Gas from a spectrometer's middle chamber, at 1e-4 mbar, enters a turbopump's stator stack through this ring, which also carries the stages above it. Its lower seat, the datum, rests on a ring with a 110.94 mm neck, 1 mm long; at 49.5 mm it supports a vane sheet 110.8 mm across, and the ring above centres on it with a 111 mm recess reaching down to 48.7 mm. In assembly it passes over the finished rotor, 104 mm across. It slides into a 116 mm housing bore whose side opening is 95 mm wide and runs from 4 to 46.5 mm, and since nothing sets its angle, it must leave at least 85% of that opening free however it is turned, under the steady push of an O-ring on the stack; the yearly number is 600.

With no fixed angle, the ring must be open all round, so two rims are joined only by posts. There are three, because the housing's opening spans 2 × asin(47.5 / 58) = 110° and posts 120° apart can put only one in it. Four could put two there. Each post is 8 mm wide and 5 mm thick; seen aslant it hides at most √(8² + 5²) = 9.4 mm of the opening's 95 mm width, about 10%.

The windows run from 3 to 46.5 mm above the seat, so the rims stay out of the gas's way. Their corners have 6.5 mm radii, which suit a milling cutter and stiffen the posts' ends.

The ring is turned from 6061-T6 and the windows are milled afterwards. Outside it measures 115.94 mm, a sliding fit in the housing. Its 106 mm bore clears the rotor by 1 mm all round. A 0.8 mm skirt centres it on the neck below and stops 0.2 mm above that ring's step, so the load passes through the seat. Its own neck, 110.94 mm, centres the ring above.

The model, in build123d:

```python
"""Window spacer."""

from collections import namedtuple
from itertools import accumulate
from math import hypot
from build123d import *

HALF = 75
STACK_D = 116
SLIP = 0.06
Stage = namedtuple("Stage", "angle rotor_h stator_h root_d")
STEEP, FLAT = Stage(35, 5, 4, 54), Stage(20, 3, 2.5, 68)
BLADE_GAP = 0.75
STATOR_T = 0.5
SPACER_BORE, REGISTER_D, REGISTER_L, SKIRT_L = 106, 111, 1, 1.3


def pitch(stage):
    return stage.rotor_h + stage.stator_h + 2 * BLADE_GAP


def stacked(start, stages):
    return list(zip(accumulate(map(pitch, stages), initial=start), stages))


LOW_GROUP_X, HIGH_GROUP_X = 34, 129
LOW_GROUP = stacked(LOW_GROUP_X, [FLAT] * 5 + [STEEP])
WINDOW_X = LOW_GROUP[-1][0] + pitch(STEEP)
WINDOW_L, WINDOW_RIM, WINDOW_R, WINDOW_FLOOR = HIGH_GROUP_X - WINDOW_X, 3, 6.5, 25
POSTS, POST_W = 3, 8  # however the window spacer is turned, one post at most stands in the middle port
WINDOWS = [(side * (POST_W + STACK_D / 2) / 2, 0) for side in (-1, 1)]
WINDOW = (STACK_D / 2, WINDOW_L - 2 * WINDOW_RIM, WINDOW_R)


def corners(outline):
    """An outline as (radius, z) points, with its chamfers cut."""
    points = []
    for k, (d, z, *size) in enumerate(outline):
        if not size:
            points.append((d / 2, z))
            continue
        for d1, z1, *_ in (outline[k - 1], outline[(k + 1) % len(outline)]):
            share = size[0] / hypot((d1 - d) / 2, z1 - z)
            points.append(((d + (d1 - d) * share) / 2, z + (z1 - z) * share))
    return points


def turned(outside, inside=None, grooves=()):
    """A body of revolution; grooves on its outside are (root diameter, from, to)."""
    inside = inside or [(0, outside[0][1]), (0, outside[-1][1])]
    with BuildPart() as body:
        with BuildSketch(Plane.XZ):
            Polygon(*corners(outside + inside[::-1]), align=None)
            for d, low, high in grooves:
                with Locations((d / 2, low)):
                    Rectangle(HALF, high - low, align=Align.MIN, mode=Mode.SUBTRACT)
        revolve(axis=Axis.Z)
    return body.part


def spacer_outlines(length, skirt=SKIRT_L, neck_d=REGISTER_D - SLIP, neck_l=REGISTER_L):
    """The skirt centres on the neck of the ring below."""
    outside = [(STACK_D - SLIP, -skirt), (STACK_D - SLIP, length - neck_l), (neck_d, length - neck_l), (neck_d, length, 0.2)]
    return outside, [(REGISTER_D, -skirt, 0.2), (REGISTER_D, 0), (SPACER_BORE, 0), (SPACER_BORE, length)]


with BuildPart() as spacer:
    add(turned(*spacer_outlines(WINDOW_L, SKIRT_L - STATOR_T)))
    for place in PolarLocations(WINDOW_FLOOR, POSTS).local_locations:
        with BuildSketch(Plane(place * Pos(Z=WINDOW_L / 2) * Location(Plane.YZ))):
            with Locations(*WINDOWS):
                RectangleRounded(*WINDOW)
        extrude(amount=STACK_D / 2, mode=Mode.SUBTRACT)

result = spacer.part
```
